- A spinning tube in a vacuum pump that drags gas down a grooved wall outside it and up another inside it.
- Hangs from a hub. Datum: the underside of the hub's web. The hub's lip round the tube is 100.05 mm inside and 4 mm deep.
- Outer grooved wall: 101.1 mm bore, from 5 to 36 mm below the datum.
- Inner grooved wall: 95.4 mm across, from 1 to 35 mm below.
- The chamber floor is 42 mm below. Gas turns round the tube's free end and needs at least 4 mm there.
- 60,000 rpm. With the tube centred, the gap to either wall must never fall under 0.25 mm, and every extra tenth leaks gas back.
- Dry, non-corrosive gas, up to 90 °C.

At this speed the tube's own mass is the load. With a 2 mm wall at 49 mm mean radius it runs at 308 m/s. Aluminium 7075 would carry 267 MPa, more than half its yield strength, for as long as the pump runs warm. Hoop-wound glass fibre carries 2,000 × 308² = 190 MPa, a small part of what it can take, and it is lighter on the hub.

Glass stretches more, by about 0.24 mm in radius. The 100 mm outside leaves 0.55 mm at rest and so 0.31 mm at speed. Inside, the 96 mm bore starts at 0.3 mm and opens.

A length of 36 mm covers both grooved walls and leaves 6 mm for the gas to turn. The shape stays a plain cylinder, cut from wound tube and turned to IT7 on both faces, with 0.4 mm chamfers that help it into the glued seat.

The model, in CadQuery:

```python
"""Outer drag sleeve.

Z = 0 is the free end; the end at z = 36 butts on the underside of the hub's web, the brief's datum.
SLEEVE_Z and WEB_Z are the heights of these two ends in the pump.
"""

import cadquery as cq

SLEEVE_Z = 54
SLEEVE_T = 2
OUTER_SLEEVE_R = 50
WEB_Z = 90

result = (
    cq.Workplane("XY")
    .circle(OUTER_SLEEVE_R)
    .circle(OUTER_SLEEVE_R - SLEEVE_T)
    .extrude(WEB_Z - SLEEVE_Z)
    .edges("%CIRCLE")
    .chamfer(0.4)
)
```
